In an electric corkscrew this screw enters the cork and, turning on without sliding, lifts it out; reversed, it drives the cork off. Its top is held by a plastic hub 12 mm across, with 9 mm of depth above the hub's lower face (the datum), while the opener's mouth lies 88.5 mm below that face and the point must stay at least 3 mm inside it, near the 83 mm level where the cork holder's splines begin to grip. The drive turns it clockwise at about 45 rpm and gives 1.6 N m on half-used batteries and 2.2 N m at most; it must pull 450 N, cover 81 mm of travel within 12 s in a usual cork, touch food safely, and be made 300,000 times a year.

Pitch comes first. At 45 rpm, 12 s gives 9 turns, so 81 mm needs at least 9 mm. With an estimated thread efficiency of 0.55, 1.6 N m lifts 450 N only up to a pitch of 1.6 × 2π × 0.55 / 450 = 12.3 mm. I take 11.5 mm, right-handed.

The wire is 2.7 mm thick and coiled to 8.5 mm across. In a stuck cork the drive reaches 2.2 N m and, at the same efficiency, a pull of 2.2 × 2π × 0.55 / 0.0115 = 660 N. On a coil that slopes at 32° the two together bend the wire to about (2,200 × cos 32° + 660 × 2.9 × sin 32°) / 1.93 mm³ = 1,490 MPa, and the coil's tight curve raises that about 1.33 times on the wire's inner side, to 1,980 MPa. So it is 42CrMo4, coiled soft, then hardened and tempered at about 200 °C to some 52 HRC, where it yields at about 1,600 MPa. So a full stall makes the wire's inner skin yield, though not its whole section: that would take 1,600 × 2.7³ / 6 = 5,250 N mm, and the stall bends it with 2,880 N mm. Samples must be stalled repeatedly in a held cork and checked for set and cracks before the worm is released. A food-grade PTFE lacquer lowers the friction in the cork; it must cure no hotter than the temper.

The top 160° of the coil lies level and blends into the helix. With the hub moulded round it, the worm cannot unscrew from the plastic when it reverses. The lower end is ground on a 45° cone, which leaves the point on the wire's inner side, over 3 mm inside the mouth.

The model, in CadQuery:

```python
"""Worm, point down. The origin lies on the axis at mid-height of the level top coil, 6.5 mm above the hub's lower face."""

import math
import cadquery as cq

WORM_WIRE = 2.7
WORM_R = 2.9
WORM_PITCH = 11.5
WORM_L = 93.5
POINT_AT, POINT_ANGLE = 89, 45  # the point's bevel starts so far down the helix
ANCHOR = 180
EASE = 20

drop, outside = WORM_PITCH * EASE / 360, WORM_R + WORM_WIRE / 2
anchor = cq.Edge.makeThreePointArc(
    *[
        cq.Vector(WORM_R * math.cos(math.radians(a)), WORM_R * math.sin(math.radians(a)), 0)
        for a in (ANCHOR, (ANCHOR + EASE) / 2, EASE)
    ]
)
helix = (
    cq.Wire.makeHelix(WORM_PITCH, WORM_L - drop, WORM_R)
    .rotate(cq.Vector(0, 0, 0), cq.Vector(1, 0, 0), 180)
    .rotate(cq.Vector(0, 0, 0), cq.Vector(0, 0, 1), -EASE)
    .translate(cq.Vector(0, 0, -drop))
)
blend = cq.Edge.makeSpline(
    [anchor.positionAt(1), helix.positionAt(0)],
    tangents=[anchor.tangentAt(1), helix.tangentAt(0)],
)

worm = cq.Workplane()
for path in (anchor, blend, helix):
    section = cq.Plane(origin=path.positionAt(0), normal=path.tangentAt(0))
    worm = worm.union(
        cq.Workplane(section).circle(WORM_WIRE / 2).sweep(path, isFrenet=path is helix)
    )

# ground point
rise = math.tan(math.radians(POINT_ANGLE))
point = (
    cq.Workplane("XZ", origin=(0, 0, -POINT_AT))
    .polyline([(1, -(outside - 1) * rise), (outside + 1, rise), (outside + 1, -10), (1, -10)])
    .close()
    .revolve(360, (0, 0, 0), (0, 1, 0))
)

result = worm.cut(point)
```
